The motor of a toy tank stands out beyond the deck, above its gears. This part holds it there. Datum: the motor's axis; forward is toward the deck.

- Motor on top: 24.4 mm diameter, 20.5 g, with a round boss of 6 mm diameter, 1.2 mm high, on its face. Two M2 × 4 screws from below, 8.5 mm ahead of and behind the axis, enter threads 2.6 mm deep.
- Support below: a block 10 mm long and 40 mm wide, centred 17.5 mm forward. It has 1.9 mm locating holes 10 mm either side of centre and takes 2 mm tapping screws 15 mm either side.
- The motor's pinion, 2.5 mm in pitch radius, meshes with a gear 8 mm below the plate; a few tenths of a millimetre off place spoils the mesh. At stall the motor gives 2.4 N·mm.
- A battery box begins 25 mm forward.
- Pupils assemble it with a screwdriver.
- One per tank, 50,000 a year.

Gear mesh sets the accuracy, so screws with clearance must not decide where the motor sits. A 6.1 mm bore centres the motor's boss, and two moulded pegs, 1.85 mm in diameter and 1.2 mm long, drop into the block's 1.9 mm holes. The screws, in 2.2 mm holes, only clamp.

The shape follows the two neighbours: a 10 × 39 mm bar on the block, a 24.4 mm disc under the motor, and a 19.5 mm wide neck between them. The inner corners have 2 mm radii.

Thickness comes from the motor screws. At 2 mm, a 4 mm screw enters the motor by 2 mm and cannot bottom in the 2.6 mm thread. Strength is no issue: the motor's weight, 0.2 N at 12.5 mm from the bar, bends the neck with about 0.2 MPa. At stall the pinion is pushed with 2.4 / 2.5 = 1 N, 9 mm below the plate's middle, which adds 0.7 MPa at most; ABS yields at about 40.

ABS, moulded in a tool that simply opens, gives bore, pegs and holes in one shot.

The model, in CadQuery:

```python
"""Motor plate. The origin is on the motor's axis; the holes there are those of a size 300 motor face."""

import math

import cadquery as cq

PITCH = 5
CLEAR = 2.2  # for an M2 or 2 mm tapping screw
DOWEL_D = 1.85
DOWEL_H = 1.2
LEAD_IN = 0.3
DRAFT = 1
COUNTER_X = 50
BLOCK_W = 10
BLOCK_X = 32.5
PLATE_SCREW_Y = 3 * PITCH
PLATE_DOWEL_Y = 2 * PITCH
PLATE_T, PLATE_L, PLATE_NECK, PLATE_CORNER = 2, 39, 19.5, 2
PLATE_BORE = 6.1  # centres the motor's boss
MOTOR_D = 24.4
MOTOR_SCREW_R = 8.5
SIDES = (-1, 1)


def dowel():
    """A locating peg that stands on z = 0."""
    return cq.Workplane("XY").circle(DOWEL_D / 2).extrude(DOWEL_H).faces(">Z").edges().chamfer(LEAD_IN)


bar_x = BLOCK_X - COUNTER_X
bar_left, bar_right = bar_x - BLOCK_W / 2, bar_x + BLOCK_W / 2
neck_x = -math.sqrt((MOTOR_D / 2) ** 2 - (PLATE_NECK / 2) ** 2)  # where the neck meets the round end

outline = (
    cq.Workplane("XY")
    .moveTo(bar_right, -PLATE_NECK / 2)
    .lineTo(neck_x, -PLATE_NECK / 2)
    .threePointArc((MOTOR_D / 2, 0), (neck_x, PLATE_NECK / 2))
    .lineTo(bar_right, PLATE_NECK / 2)
    .lineTo(bar_right, PLATE_L / 2)
    .lineTo(bar_left, PLATE_L / 2)
    .lineTo(bar_left, -PLATE_L / 2)
    .lineTo(bar_right, -PLATE_L / 2)
    .close()
    .val()
)
for y, radius in ((PLATE_L / 2, PLATE_CORNER / 2), (PLATE_NECK / 2, PLATE_CORNER)):
    corners = [v for v in outline.Vertices() if abs(abs(v.Center().y) - y) < 0.01]
    outline = outline.fillet2D(radius, corners)

plate = (
    cq.Workplane("XY")
    .add(outline)
    .toPending()
    .extrude(PLATE_T, taper=DRAFT)
    .faces(">Z")
    .workplane(origin=(0, 0, 0))
    .cskHole(PLATE_BORE, PLATE_BORE + 2 * LEAD_IN, 90)
    .faces(">Z")
    .workplane(origin=(0, 0, 0))
    .pushPoints([(bar_x, -PLATE_SCREW_Y), (bar_x, PLATE_SCREW_Y), (-MOTOR_SCREW_R, 0), (MOTOR_SCREW_R, 0)])
    .hole(CLEAR)
)
for side in SIDES:
    peg = dowel().rotate((0, 0, 0), (1, 0, 0), 180)
    plate = plate.union(peg.translate((bar_x, side * PLATE_DOWEL_Y, 0)))

result = plate
```
